The suction side of a food pump enters a vertical pipe, 45 mm outside and 42 mm inside, through a horizontal branch that also houses the inlet check valve's guide. The pipe is already notched by two 45° planes that meet on its axis; at the branch's outer end come an ISO 2852 joint with a 64 mm flange and a gasket of 42 mm bore, and the guide, which has a rim 45.8 mm across and 3 mm thick that lies flush with the joint's face, and a cage 39 mm across that reaches 28.4 mm in and should stay out of the vertical pipe. Suction and spring push the guide inwards with up to 70 N, delivery brings 7.1 bar, and staff remove the guide by hand for washing; the yearly number is 200.

This is a pipe, a clamp flange and a valve housing in one. Turned from 316L hollow bar, it has no seam round the guide, where a separate flange would need one.

The bore is 42 mm and the wall 1.5 mm, as in the vertical pipe. Two 45° mitres fit the notch there, so the walls meet edge to edge and can be welded right through.

At the mouth, a recess 46 mm wide and 3 mm deep takes the guide's rim with 0.2 mm of play. Its 2 mm ledge carries the 70 N, and the gasket covers the rim, so the guide needs no fixing. The recess is wider than the 45 mm neck, so it has to lie within the flange; the flange is 6.3 mm thick at the neck, which leaves 3.3 mm behind the ledge.

The face is 58.5 mm from the vertical pipe's axis. The cage then ends 9 mm outside that pipe's bore.

The model, in CadQuery:

```python
"""Tee branch. Houses the inlet check. It has the run's wall, and is mitred into the run, whose axis is the piece's y axis."""

from math import radians, tan
import cadquery as cq

EDGE = 0.3  # chamfer on machined edges
TEE_D, TEE_BORE, TEE_FLANGE = 45, 42, 64
BEAD_CIRCLE = 56.5
FLANGE_RIM = 2.85
FLANGE_ANGLE = 20
NECK_R = 2
BEAD_R, BEAD_DEPTH = 1.5, 1.6  # the standard's groove
BRANCH_L = 58.5
GUIDE_RIM = 3
CAGE_SEAT = 46


def flange_back(flange, d):
    """The thickness of a clamp flange at diameter d."""
    return FLANGE_RIM + (flange - d) / 2 * tan(radians(FLANGE_ANGLE))


edge, back = BRANCH_L - FLANGE_RIM, BRANCH_L - flange_back(TEE_FLANGE, TEE_D)

flange = (
    cq.Workplane("XZ")
    .polyline([(TEE_D / 2, BRANCH_L), (TEE_FLANGE / 2, BRANCH_L), (TEE_FLANGE / 2, edge), (TEE_D / 2, back)])
    .close()
    .revolve(360, (0, 0, 0), (0, 1, 0))
)
bead = (
    cq.Workplane("XZ")
    .center(BEAD_CIRCLE / 2, BRANCH_L)
    .slot2D(2 * BEAD_DEPTH, 2 * BEAD_R, 90)
    .revolve(360, (-BEAD_CIRCLE / 2, 0, 0), (-BEAD_CIRCLE / 2, 1, 0))
)
seat = cq.Workplane("XY", origin=(0, 0, BRANCH_L - GUIDE_RIM)).circle(CAGE_SEAT / 2).extrude(GUIDE_RIM)
mitre = (
    cq.Workplane("YZ")
    .polyline([(0, 0), (TEE_D, TEE_D), (TEE_D, -TEE_D), (-TEE_D, -TEE_D), (-TEE_D, TEE_D)])
    .close()
    .extrude(TEE_D, both=True)
)

branch = (
    cq.Workplane("XY")
    .circle(TEE_D / 2)
    .circle(TEE_BORE / 2)
    .extrude(BRANCH_L)
    .union(flange)
    .edges("%CIRCLE")
    .filter(lambda e: abs(e.Center().z - back) < 0.001)
    .fillet(NECK_R)
    .faces(">Z")
    .edges(cq.selectors.RadiusNthSelector(-1))
    .chamfer(EDGE)
    .cut(bead)
    .cut(seat)
    .cut(mitre)
)

result = branch
```
